The lower front of a vacuum instrument needs a fixed cover with an opening, through which the pump valve is serviced. Two beams stick out above that opening and stay in place when the cover is removed. Sizes in mm: y from the middle, z from the bench.

- Fill the front from z 56 to the deck at z 354, between side covers 377 apart.
- Attach to 40 wide slotted posts at y ±168.5. The post at y -168.5 also takes an M4 wrist-strap socket at z 334.
- Cross rails, 40 high, lie behind at z 88 and 294.
- Clear the beams: 220 wide over all, z 314 to 354.
- Give access to a valve with an 88 mm flange, on an axis at y 0, z 188.
- Carry a removable door panel of 300 x 260, z 93 to 353. Its four M4 thumb screws are at y ±135, z 124.5 and 294.
- Earth the cover through its post screws, since 230 V parts lie behind it.
- Quantity: 30 a year.

Access decides the shape. The opening is 240 x 150, from z 120 to 270, so it uses nearly all the height between the two cross rails. The valve's 88 flange passes through with room for hands, and the door panel laps the edge by at least 27.

At the top, a notch 221 wide and 40 deep leaves 0.5 round the beams. It is open upward, so the cover can be drawn forward, lowered by a little more than 40 and taken out under them.

The upper thumb screws have a rail behind them, so plain holes let them through to nuts in its slot. At z 124.5 there is no rail, and the sheet has holes for press nuts instead. Four more holes meet the posts, and one of these takes the wrist-strap socket.

It stays a flat sheet, 2 mm 5052-H32, since posts and rails back it. The laser cuts outline and holes in one go, and it is then powder coated. The seats of the post screws are masked, since the cover is earthed through them.

CAD program (OpenSCAD, mm):

```openscad
// Front panel, lying on its rear face: x is the brief's y, and y is its z, from the bench.

$fn = 96;

WIDTH = 381;
SKIRT_Z = 56;
T = 2;  // the sheet's thickness
SIDE = WIDTH / 2 - T;
NOTCH_R = 1;
WINDOW_R = 6;
SEAM = 0.5;
BAY_W = 240;
BAY_Z = [120, 270];
BIG = 40;
STAND_Z1 = 354;
POST_Y = SIDE - BIG / 2;
HIGH_Z = STAND_Z1 - BIG / 2;
PROP_Z = STAND_Z1 - 1.5 * BIG;
BEAM_Y = 90;
END_BEAM_L = 2 * BEAM_Y + BIG;
DECK_T = 6;
DECK_Z = STAND_Z1 + DECK_T;
CLEAR_M4 = 4.5;
CLINCH_M4 = 5.4;

FRONT_HOLES_Z = [76, HIGH_Z];
THUMB_Y = 135;
THUMB_Z = [124.5, PROP_Z];

// A hole at every combination of the coordinates
module drill(d, us, vs) {
    for (u = us, v = vs)
        translate([u, v])
            circle(d = d);
}

module window(w, v0, v1, corner) {
    translate([-w / 2 + corner, v0 + corner])
        offset(r = corner)
            square([w - 2 * corner, v1 - v0 - 2 * corner]);
}

module beam_notch() {
    window(END_BEAM_L + 2 * SEAM, STAND_Z1 - BIG - SEAM, DECK_Z, NOTCH_R);
}

linear_extrude(T)
    difference() {
        translate([-(SIDE - SEAM), SKIRT_Z])
            square([2 * (SIDE - SEAM), STAND_Z1 - SEAM - SKIRT_Z]);
        beam_notch();
        window(BAY_W, BAY_Z[0], BAY_Z[1], WINDOW_R);
        drill(CLEAR_M4, [-POST_Y, POST_Y], FRONT_HOLES_Z);
        drill(CLEAR_M4, [-THUMB_Y, THUMB_Y], [THUMB_Z[1]]);
        drill(CLINCH_M4, [-THUMB_Y, THUMB_Y], [THUMB_Z[0]]);
    }
```
